- Job: close a servo motor's rear end, support the shaft's floating bearing and carry the encoder.
- All positions are measured rearwards from the joint with the housing in front.
- That housing has a 161 bore and a cross-shaped outline, 180 over the faces with arms 119 wide. The joint is sealed by an O-ring of 2.
- Bearing 62 x 16, from -3 to 13. It must slide as the shaft grows. A wave spring behind it, squeezed to 1.5, pushes with 170 N.
- Eight M8 x 90 screws pass forwards at (±46, ±80) and (±80, ±46).
- Encoder: seat at 21, two M3 screws 53 apart; the 24 mm shaft tail turns inside.
- Encoder cover: seat at 13, four M4 screws on a 124 circle at 45 degrees.
- Brake in the housing in front: its body, 125 across, ends at -7, and its four M6 screw heads, on a 112 circle at 45 degrees, end at -1. Nothing may touch them.
- Radial load 430 N; 3,000 pieces yearly.

With only 430 N on the bearing, thin ribbed walls are enough, and 3,000 a year suit pressure die casting in A380. The web is 5 mm thick with eight 4 mm ribs, and pockets thin the outer arms so that no thick lumps remain between the screws.

The bearing's boss has a 5 mm wall and reaches from 4 mm in front of the joint to 21 mm behind it. Its seat is turned to 62.02 mm, so the outer ring can slide, and ends at 14.5, which leaves the spring its 1.5 mm. The same boss ends in the encoder's seat. A 38 mm hole lets the shaft's tail through. Behind the cover's face the boss stands 8 mm high. A straight outside would drag in the die, so it has 1 degree of draft, from 72 mm across at the encoder's seat to 72.3 mm at its foot.

A 7 mm spigot with an O-ring groove centres the shield in the housing. The M8 heads are sunk 8.5 mm, below the face on which the cover seals.

The part in CadQuery (millimetres):

```python
"""Rear shield."""

from math import cos, radians, sin, tan
import cadquery as cq

FRAME = 180
HALF = FRAME / 2
FLANGE_T = 18
HOUSING_L, MIDDLE_T, BRAKE_HOUSING_L, SHIELD_T = 171, 15, 54, 13
AT_MIDDLE = FLANGE_T + HOUSING_L
AT_BRAKE_HOUSING = AT_MIDDLE + MIDDLE_T
AT_SHIELD = AT_BRAKE_HOUSING + BRAKE_HOUSING_L
ARM, NOTCH = 59.5, 8.5  # half the width of the section's arms, and the bevel between them
TIE_X, TIE_Y = 46, 80
TIES = [(sx * a, sy * b) for a, b in ((TIE_X, TIE_Y), (TIE_Y, TIE_X)) for sx in (1, -1) for sy in (1, -1)]
TIE_HOLE = 9
TIE_SINK_D = 14.5
TIE_SINK = 8.5
DRAFT, CORE_DRAFT, LEAD_IN = 1, 2, 0.5
REAR_BORE = 161
SPIGOT_L = 7
SPIGOT_WALL = 4
SPIGOT_PLAY = 0.01
RING_GROOVE_W = 2.8
RING_GROOVE_DEPTH = 1.5
RING_LAND = 1.8
WEB_T, RIB_T, RIM_WALL = 5, 4, 3
REAR_BEARING, AT_REAR_BEARING = (30, 62, 16), 255  # 6206
REAR_SEAT_D = REAR_BEARING[1] + 0.02  # G6: the outer ring floats
BEARING_WALL, SPRING_GAP, SHIELD_BOSS_IN, SHIELD_BOSS_H, SHIELD_HOLE = 5, 1.5, 4, 21, 38
COVER_PCD = 124
COVER_TAP = 8
WING_PCD = 53


def slope(length, angle):
    return length * tan(radians(angle))


def polar(r, angle):
    return r * cos(radians(angle)), r * sin(radians(angle))


def circle_of(pcd, count, start=0):
    return [polar(pcd / 2, start + 360 * k / count) for k in range(count)]


def turned(points):
    """Revolves a half section, given as (radius, z), about the z axis."""
    return cq.Workplane("XZ").polyline(points).close().revolve(360, (0, 0, 0), (0, 1, 0))


def tap_drill(d):
    return round(d - THREAD_PITCH[d], 1)


def drill_depth(d, thread):
    """Depth at full diameter of the core hole under a blind thread."""
    return thread + 1.6 * THREAD_PITCH[d]


def tapped(d, thread):
    """A blind tapped hole that enters downward from the origin."""
    core, depth = tap_drill(d) / 2, drill_depth(d, thread)
    return turned([(0, 0), (d / 2, 0), (d / 2, -thread), (core, -thread), (core, -depth), (0, -depth - slope(core, 20))])


THREAD_PITCH = {3: 0.5, 4: 0.7, 5: 0.8, 6: 1, 8: 1.25}


def cross_points():
    quarter = [(HALF, ARM), (ARM + NOTCH, ARM), (ARM, ARM + NOTCH), (ARM, HALF)]
    return [(x * c - y * s, x * s + y * c) for c, s in ((1, 0), (0, 1), (-1, 0), (0, -1)) for x, y in quarter]


def spigot_outside(bore, face, way):
    """Half section of a spigot with its O-ring groove, from the joint face to the tip."""
    r, groove = (bore - SPIGOT_PLAY) / 2, bore / 2 - RING_GROOVE_DEPTH
    steps = [(r, 0), (r, RING_LAND), (groove, RING_LAND), (groove, RING_LAND + RING_GROOVE_W), (r, RING_LAND + RING_GROOVE_W),
             (r, SPIGOT_L - LEAD_IN), (r - LEAD_IN, SPIGOT_L)]
    return [(radius, face + way * z) for radius, z in steps]


def rib(z, inner, outer, height):
    """A drafted radial rib that hangs from the level z."""
    length, lean = outer - inner, slope(height, CORE_DRAFT)
    return (
        cq.Workplane("XY", origin=((inner + outer) / 2, 0, z))
        .rect(length, RIB_T)
        .workplane(offset=-height)
        .rect(length - 2 * lean, RIB_T - 2 * lean)
        .loft(ruled=True)
    )


def boss(z, d, height):
    """A drafted round boss that hangs from the level z."""
    return turned([(0, z), (d / 2 + slope(height, CORE_DRAFT), z), (d / 2, z - height), (0, z - height)])


def coring(depth, inner, keep_d, keep, start, end, width, angle):
    """A drafted pocket that keeps a die casting's rim thin, outside the radius inner and round the bosses in keep.
    It runs from start to end, at the angle about the axis."""

    def section(lean):
        side = FRAME - 2 * (RIM_WALL + lean)
        return (
            cq.Sketch()
            .push([polar((start + end) / 2, angle)])
            .rect(end - start - 2 * lean, width - 2 * lean, angle)
            .reset()
            .rect(side, side, mode="i")
            .circle(inner + lean, mode="s")
            .push(keep)
            .circle(keep_d / 2 + lean, mode="s")
            .reset()
            .vertices()
            .fillet(1.2 - lean)
        )

    top = section(slope(depth, CORE_DRAFT)).moved(cq.Location((0, 0, depth)))
    return cq.Workplane("XY").placeSketch(section(0), top).loft(ruled=True)


SHIELD_RIM = REAR_BORE / 2 - SPIGOT_WALL
REAR_BOSS = REAR_BEARING[1] / 2 + BEARING_WALL
COVER_SCREWS = circle_of(COVER_PCD, 4, 45)
WING_SCREWS = circle_of(WING_PCD, 2)
SHIELD_FLOOR = SHIELD_T - WEB_T
SHIELD_SEAT = AT_REAR_BEARING + REAR_BEARING[2] + SPRING_GAP - AT_SHIELD

seat = REAR_SEAT_D / 2
corners = cross_points()
notch = ARM + NOTCH + 1
cross = (
    cq.Sketch()
    .polygon(corners + corners[:1])
    .vertices(cq.selectors.BoxSelector((-notch, -notch, -1), (notch, notch, 1)))
    .fillet(2)
    .reset()
    .vertices(">X or <X or >Y or <Y")
    .fillet(1)
)
shield = cq.Workplane("XY").placeSketch(cross).extrude(SHIELD_T, taper=DRAFT)

# spigot, cored inner side, bearing boss, and the cover's bosses
shield = shield.union(turned([(0, 0), *spigot_outside(REAR_BORE, 0, -1), (0, -SPIGOT_L)]))
cavity = turned([(0, SHIELD_FLOOR), (SHIELD_RIM - slope(SPIGOT_L + SHIELD_FLOOR, CORE_DRAFT), SHIELD_FLOOR),
                 (SHIELD_RIM, -SPIGOT_L), (0, -SPIGOT_L)])
shield = shield.cut(cavity.faces(">Z").edges().fillet(2))
shield = shield.union(boss(SHIELD_FLOOR, 2 * REAR_BOSS, SHIELD_FLOOR + SHIELD_BOSS_IN))
for x, y in COVER_SCREWS:
    shield = shield.union(boss(SHIELD_FLOOR, 8, SHIELD_FLOOR - 1).translate((x, y, 0)))
spoke = rib(SHIELD_FLOOR, REAR_BOSS - 2, SHIELD_RIM + 1, SHIELD_FLOOR - 2)
for k in range(8):
    shield = shield.union(spoke.rotate((0, 0, 0), (0, 0, 1), 45 * k))
for pocket in [(60, HALF, 75, 180), (70, HALF - RIM_WALL, 32, 45)]:
    core = coring(SHIELD_FLOOR, REAR_BORE / 2 + 1.5, TIE_SINK_D + 4, TIES, *pocket)
    for k in range(4):
        shield = shield.cut(core.rotate((0, 0, 0), (0, 0, 1), 90 * k))

# the boss goes on behind the cover's face, drafted toward the encoder's seat
shield = shield.union(turned([(0, SHIELD_T), (REAR_BOSS + slope(SHIELD_BOSS_H - SHIELD_T, DRAFT), SHIELD_T),
                              (REAR_BOSS, SHIELD_BOSS_H), (0, SHIELD_BOSS_H)]))
shield = shield.cut(turned([(0, -SHIELD_BOSS_IN), (seat + LEAD_IN, -SHIELD_BOSS_IN), (seat, LEAD_IN - SHIELD_BOSS_IN),
                            (seat, SHIELD_SEAT), (SHIELD_HOLE / 2, SHIELD_SEAT),
                            (SHIELD_HOLE / 2, SHIELD_BOSS_H), (0, SHIELD_BOSS_H)]))
shield = (
    shield.copyWorkplane(cq.Workplane("XY", origin=(0, 0, SHIELD_T)))
    .pushPoints(TIES)
    .cboreHole(TIE_HOLE, TIE_SINK_D, TIE_SINK)
)
for x, y in COVER_SCREWS:
    shield = shield.cut(tapped(4, COVER_TAP).translate((x, y, SHIELD_T)))
shield = (
    shield.copyWorkplane(cq.Workplane("XY", origin=(0, 0, SHIELD_BOSS_H)))
    .pushPoints(WING_SCREWS)
    .hole(3, SHIELD_BOSS_H - SHIELD_SEAT)
)

result = shield
```
